You're designing the upper shell that holds a drone's motor on its arm. Origin: the rotor's axis at the arm tube's height; x outboard, z up.

- Tube: 30 mm, arriving from -x, ends at x -45.5; a 4 mm rubber seal follows. An M3 key screw enters it from above at x -62.
- Motor foot: flange 46 across on a face at z 10, spigot 24, four M3 screws from below, 18.5 out at 45 degrees.
- Spinning bell: 70 across, from z 12 up.
- Motor plug: 13.2 over its corners, passes down at (0, -24.8) before the motor's foot is seated, as the flange then covers part of the hole. A rubber grommet closes the hole round the three leads.
- Lower shell: meets you at z -7, with a silicone bead in its own grooves. Behind x -46.5 it lies 0.4 mm lower, so that its cradle can clamp the tube. M3 screws at (26, ±18.5) from below, and at (-83.5, ±20) and (-75.5, ±20) from above. It carries a controller, 48 x 30, centred at x -3; the motor's socket stands beside it, out to y 28.1 and up to z 5.6.
- Lens: 30 wide, x 37.5 to 45, below z -2.5. A lamp board stands behind it, 24 wide, at x 34 to 36 and up to z 2.3.

Thrust is 100 N up, torque 3.2 N m. Spray and dust outside. 6,000 a year.

A motor foot, a tube clamp and a cover in one light piece, 6,000 times a year, suits die casting in A380. Everything opens downward or upward, so the die needs no slide for the tube: its seat is half round, with straight sides down to the split.

The drum is 72 mm across with a 3 mm wall, and covers the controller. The deck is 3 mm thick. It is cast with 0.4 mm to spare, then deck and 24 mm pilot are milled in one set-up, so that the motor stands square and central. A 14.4 mm hole passes the plug.

The tube is gripped from x -88 to its end, over 42.5 mm, between two pairs of screws. Its crown rises above the deck, where the bell turns, so it stops at x -36.4, 1.4 mm clear of the bell. A ridge on top gives the key screw its thread.

Holes are drilled and tapped in a jig, and powder coating keeps the spray off the metal. The threads, the pilot and the deck under the motor's foot are masked, as the film would shut out the spigot.

The model, in CadQuery:

```python
"""Pod housing."""

import math
import cadquery as cq

BOTH = (1, -1)
CAST_DRAFT = 2
M3_CLEAR = 3.4
ROTOR_R = 703.5
OUTER_D = 30
OUTER_TO = 658
POD_R = 36
POD_TOP = 10
POD_SPLIT = -7
POD_DECK = 3
POD_END = -88
NECK_HALF = 19
NOSE_X = 45
LENS_X = 37.5
LENS_HALF = 15.5
LENS_TOP = -2.5
CLAMP_SCREWS, CLAMP_SEAT = [(x, s * 20) for x in (-83.5, -75.5) for s in BOTH], 2.5
BASE_SCREWS = [(26, s * 18.5) for s in BOTH]
KEY_X, KEY_TOP = -62, 18
GILLS, GILL_W, GILL_FLOOR, SHOULDER_END, SHOULDER_TOP = (-38.5, -34, -29.5), 1.8, 4.6, -43, 9.4
PHASE_R = 24.8
PHASE_HOLE = 14.4
BULKHEAD_T = 4
SEAT_END = OUTER_TO - ROTOR_R + BULKHEAD_T
TOWER_PILOT = 24
TOWER_SCREW_R = 18.5


def tan(angle):
    return math.tan(math.radians(angle))


def outline(points, radius=0):
    """A sketch through corners (x, y) or (x, y, radius)."""
    wire = cq.Wire.makePolygon([cq.Vector(p[0], p[1], 0) for p in points], close=True)
    sketch = cq.Sketch().face(wire)
    for p in points:
        if r := (p[2] if len(p) > 2 else radius):
            sketch = sketch.reset().vertices(cq.NearestToPointSelector((p[0], p[1], 0))).fillet(r)
    return sketch.reset()


def mirrored(points):
    """An outline from its half on the +y side."""
    return [*points, *[(p[0], -p[1], *p[2:]) for p in points[::-1] if p[1]]]


def oblong(x0, x1, y0, y1, radius=0):
    return outline([(x0, y0), (x1, y0), (x1, y1), (x0, y1)], radius)


def prism(sketch, z0, z1, draft):
    """The sketch carried up from z0 to z1, narrowing by the draft."""
    return cq.Workplane("XY", origin=(0, 0, z0)).placeSketch(sketch).extrude(z1 - z0, taper=draft)


def side_prism(points, half):
    """A profile (x, z) carried to both sides."""
    return cq.Workplane("XZ").polyline(points).close().extrude(half, both=True)


def cone(d, z0, z1, draft, x=0, y=0):
    """A cone, d across at z0."""
    h = abs(z1 - z0)
    way = cq.Vector(0, 0, 1 if z1 > z0 else -1)
    return cq.Solid.makeCone(d / 2, d / 2 - h * tan(draft), h, cq.Vector(x, y, z0), way)


POD_PLAN = [(NOSE_X, 8, 12), (NOSE_X - 3.5, 19, 5), (23, 26), (-22, 27.5), (-49, NECK_HALF, 30), (POD_END, NECK_HALF, 1)]
CROWN_END = -36.4


def tube_way(start=POD_END - 1):
    """The housing's seat for the arm tube: half round, open downward."""
    r, stop, low = OUTER_D / 2, SEAT_END, POD_SPLIT - 1
    way = (
        cq.Workplane("YZ", origin=(start, 0, 0))
        .moveTo(-r, 0)
        .threePointArc((0, r), (r, 0))
        .lineTo(r + 0.5, low)
        .lineTo(-r - 0.5, low)
        .close()
        .extrude(stop + 2 - start)
    )
    to_stop = side_prism(
        [(start - 2, low), (stop + (r - low) * tan(1.5), low), (stop - tan(1.5), r + 1), (start - 2, r + 1)], 30
    )
    return way.intersect(to_stop)


def shoulders():
    """They blend the drum into the neck, and each has three gills."""
    body = prism(outline(mirrored(POD_PLAN)), POD_SPLIT, SHOULDER_TOP, 1.5)
    facets = [
        *[((-35, s * 23, GILL_FLOOR + 0.8), (1.1, 0, 0.3), (-0.3, s * 0.95, 1.1)) for s in BOTH],
        ((SHOULDER_END, 0, 1), (0, 1, 0), (-1, 0, 0.2)),
        ((-20, 0, 0), (0, 1, 0), (1, 0, 0)),
    ]
    for point, along, way in facets:
        body = body.cut(cq.Workplane(cq.Plane(point, along, way)).rect(400, 400).extrude(200))
    top = SHOULDER_TOP + 0.1
    w = GILL_W / 2
    w_floor = w - (top - GILL_FLOOR) * tan(3)
    for x in GILLS:
        body = body.cut(
            side_prism([(x - w_floor, GILL_FLOOR), (x + w_floor, GILL_FLOOR), (x + w, top), (x - w, top)], POD_R)
        )
    return body


r = OUTER_D / 2

nose = prism(outline(mirrored([*POD_PLAN[:3], (17, 26)])), POD_SPLIT, POD_TOP - 1, 1.5).cut(
    side_prism([(NOSE_X + 1, 3.5), (NOSE_X + 1, 12), (NOSE_X - 20, 12)], 30)
)

crown = (
    cq.Workplane("XY")
    .polyline([(POD_END, 0), (POD_END, r + 1.3), (POD_END + 2, r + 2.1), (-27, r + 2.1), (-27, 0)])
    .close()
    .revolve(360, (0, 0, 0), (1, 0, 0))
    .intersect(
        side_prism(
            [(POD_END + 0.3, 0), (-28, 0), (-28, POD_TOP), (CROWN_END, POD_TOP), (CROWN_END - 0.5, 20), (POD_END + 0.8, 20)],
            30,
        )
    )
)

(x0, y), (x1, _) = CLAMP_SCREWS[0], CLAMP_SCREWS[2]
ear = prism(oblong(POD_END + 0.2, x1 + 4.5, y - 4.5, y + 4, 3), POD_SPLIT, CLAMP_SEAT, 1.5)

housing = (
    cq.Workplane(obj=cone(2 * POD_R, POD_SPLIT, POD_TOP, 1.5))
    .union(prism(outline(mirrored(POD_PLAN)), POD_SPLIT, 1, 1.5))
    .union(nose)
    .union(crown)
    .union(shoulders())
    .union(prism(oblong(POD_END + 0.9, -37, -6, 6, 1), r - 1, KEY_TOP, 12))
    .union(ear)
    .union(ear.mirror("XZ"))
    .cut(cone(2 * (POD_R - 3), POD_SPLIT, POD_TOP - POD_DECK, CAST_DRAFT))
    .cut(prism(outline(mirrored([(NOSE_X - 3, 7), (NOSE_X - 6, 14.5), (27, 14.5)]), 1.5), POD_SPLIT, 2.5, CAST_DRAFT))
    .cut(prism(outline(mirrored([(-23, 22.5), (SEAT_END - 1, r - 0.3)]), 1.5), POD_SPLIT, -1.5, CAST_DRAFT))
    .cut(tube_way())
    .cut(prism(oblong(-46, -26, -r + 2, r - 2, 1), POD_SPLIT, POD_TOP - POD_DECK - 1, CAST_DRAFT))
)
for x, y in BASE_SCREWS:
    housing = housing.union(cone(8.5, POD_TOP - 2, POD_SPLIT, CAST_DRAFT, x, y))

housing = (
    housing
    .cut(prism(oblong(LENS_X, NOSE_X + 2, -LENS_HALF, LENS_HALF), POD_SPLIT, LENS_TOP, CAST_DRAFT))
    .cut(cone(PHASE_HOLE, POD_TOP - POD_DECK, POD_TOP + 1, 3, 0, -PHASE_R))
)

# threads stand at their major diameter
for x, y in BASE_SCREWS:
    housing = housing.cut(
        cq.Workplane("XZ", origin=(x, y, POD_SPLIT))
        .polyline([(0, 0), (1.5, 0), (1.5, 7.5), (1.25, 7.5), (1.25, 10), (0, 10 + 1.25 / tan(59))])
        .close()
        .revolve(360, (0, 0, 0), (0, 1, 0))
    )

deck = cq.Workplane("XY", origin=(0, 0, POD_TOP - POD_DECK))
housing = (
    housing
    .cut(deck.circle(TOWER_PILOT / 2).extrude(POD_DECK))
    .cut(deck.polarArray(TOWER_SCREW_R, 45, 360, 4).circle(M3_CLEAR / 2).extrude(POD_DECK))
    .cut(
        cq.Workplane("XY", origin=(0, 0, CLAMP_SEAT))
        .pushPoints(CLAMP_SCREWS)
        .circle(M3_CLEAR / 2)
        .extrude(POD_SPLIT - 1 - CLAMP_SEAT)
    )
    .cut(cq.Workplane("XY", origin=(KEY_X, 0, KEY_TOP)).circle(1.5).extrude(-6))
)

result = housing
```
